Two parallel rails form the long handle of a hand-guided lifter. Cross members keep them parallel when the operator pushes sideways.

- Rails: 30 mm square tube, 590 mm between centres, so 560 mm between inner faces
- Two cross members to a handle, 780 and 990 mm up the rails from their feet
- The upper one also supports the edge of a sheet panel that lies on the rails' top faces
- Load: 200 N sideways at the grip, 1.4 m up from the feet; assume that one cross member ties the rails alone
- Welded at both ends, then painted
- 240 a year in all

If one rung did all the work, the rails' push and pull would pass through it as shear: 200 × 1.4 / 0.59 = 475 N. Half the span away, that bends its end with 475 × 0.28 = 133 N·m.

A 30 × 30 × 1.5 mm tube has a section modulus of about 1,464 mm³ with its rounded corners, which gives 91 MPa. Mild steel S235 is enough. The 30 mm height brings the rung flush with the rails' top faces, so the panel's edge rests on it.

Both ends are sawn square at 560 mm and butt against the rails' inner faces, with no mitres or coping. Those faces are flat over 22 mm only: at the rung's upper and lower walls the rails' 4 mm corner radii leave a gap, from 0.9 mm at the wall's inside to 4 mm at its outside. The weld fills it, and is ground flush on top of the upper rung, where the panel lies. A 6 mm hole in the middle vents the hollow during welding.

CAD program (OpenSCAD, mm):

```openscad
// Rung.

$fn = 96;
eps = 0.01;

VENT = 6;  // closed hollows breathe while they are welded
RAIL_TUBE_H = 30;
RAIL_X = 295;

// the rung's tube
w = 30;
h = 30;
wall = 1.5;
r = 3;
length = 2 * RAIL_X - RAIL_TUBE_H;

module rectangle_rounded(w, h, r) {
    offset(r = r)
        square([w - 2 * r, h - 2 * r], center = true);
}

module tube() {
    rotate([90, 0, 90])
        linear_extrude(length)
            difference() {
                rectangle_rounded(w, h, r);
                rectangle_rounded(w - 2 * wall, h - 2 * wall, r - wall);
            }
}

// A breather in the tube's underside (-z), away from the panel.
module vent(share = 0.5) {
    translate([share * length, 0, -h / 2 - 1])
        cylinder(d = VENT, h = wall + 1 + eps);
}

difference() {
    tube();
    vent();
}
```
